Air passes from a housing into a flat plate, 74 × 40 mm, through six tubes whose feet, Ø4.7 with a Ø1.6 bore, stop 0.7 mm above the plate. This part seals each foot against 0.5 bar and holds down the Ø3.5 membrane under it, which stands 0.03 mm proud. From the plate's middle the tubes are at (9.4, 31), (9.4, 2.7), (-12.5, 12.4), (-12.5, -16.5), (3.5, -5.8) and (14.4, 17). A sleeve foot, Ø13.6 to Ø16, stops at the same height round (0, 12.4) and must press on a blister's flange; a Ø13.2 plunger moves inside it. Posts of Ø2.4 pass at (14.4, 24) and (-12.5, 18.3). Keep clear of viewing wells at (-1.6, -21.6), Ø10.7, and (4.4, -13.5), Ø5.5. Stay inside the housing's skirt, which stands on the plate's rim and leaves 37.4 × 71.4 mm, centred, with corners of 4.2 mm radius. It stays dry.

Seven feet never end at quite the same height, so the seal has to give. Double-sided closed-cell foam tape, 1 mm thick, is squeezed to 0.7 under every foot, or by 30%, and its adhesive also holds the membranes.

One piece covers all six tubes and the sleeve. Its front edge lies at y = -10, behind both viewing wells, and a tab on the left runs forward to y = -21 for the tube at (-12.5, -16.5). Its sides at x = ±18.2 stay 0.5 mm inside the skirt, and its back edge at y = 35 stays 0.7 mm inside.

The vent holes are Ø2: wider than the Ø1.6 bores, yet leaving a 0.75 mm ring of adhesive on each membrane. The hole for the plunger is Ø13.8, which leaves 0.3 mm round its foot while the sleeve still bears on foam. Posts get Ø3 holes.

The corners have a 4 mm radius, because square ones at the back would foul the skirt's rounded corners. It is cut on a steel-rule die with tube punches, and the rule bends easily to that radius.

The part in FreeCAD (millimetres):

```python
"""Bonding tape."""

import FreeCAD as App
import Part
from FreeCAD import Vector

PORT = (14.4, -31.2)
BUFFER = (0, 12.4)
AIR_LEFT = -12.5
AIR_RIGHT = 9.4
WASTE_AIR, DILUENT_AIR, MIXER_AIR = (AIR_RIGHT, 31), (AIR_RIGHT, BUFFER[1]), (AIR_RIGHT, 2.7)
WASH_AIR, READ_AIR, METER_AIR = (AIR_LEFT, BUFFER[1]), (AIR_LEFT, -16.5), (3.5, -5.8)
AIR_PORTS = [WASTE_AIR, MIXER_AIR, WASH_AIR, READ_AIR, METER_AIR, DILUENT_AIR]
DILUENT_VENT = (PORT[0], 17)
VENTS = [*AIR_PORTS[:-1], DILUENT_VENT]
STAKES = [(PORT[0], 24), (AIR_LEFT, 18.3), (11.3, -15.5), (-10, -32.7)]
TAPE_T = 1
TAPE_VENT_D = 2
TAPE_HOLE_D = 3
TAPE_DOME_D = 13.8
TAPE_X, TAPE_BACK, TAPE_FRONT, TAPE_TAB, TAPE_R = 18.2, 35, -10, (-8.5, -21), 4
TAPE_CORNERS = [(-TAPE_X, TAPE_TAB[1]), TAPE_TAB, (TAPE_TAB[0], TAPE_FRONT), (TAPE_X, TAPE_FRONT), (TAPE_X, TAPE_BACK), (-TAPE_X, TAPE_BACK)]
TAPE_HOLES = [(BUFFER, TAPE_DOME_D)] + [(at, TAPE_HOLE_D) for at in STAKES[:2]] + [(at, TAPE_VENT_D) for at in VENTS]


def die_cut(blank, thickness, holes):
    return blank.cut([Part.makeCylinder(d / 2, thickness, Vector(*at, 0)) for at, d in holes])


corners = [Vector(x, y, 0) for x, y in TAPE_CORNERS]
outline = Part.makePolygon(corners + corners[:1])
blank = Part.Face(outline).extrude(Vector(0, 0, TAPE_T))
blank = blank.makeFillet(TAPE_R, [e for e in blank.Edges if e.BoundBox.ZLength > TAPE_T / 2])

result = die_cut(blank, TAPE_T, TAPE_HOLES)
Part.show(result)
```
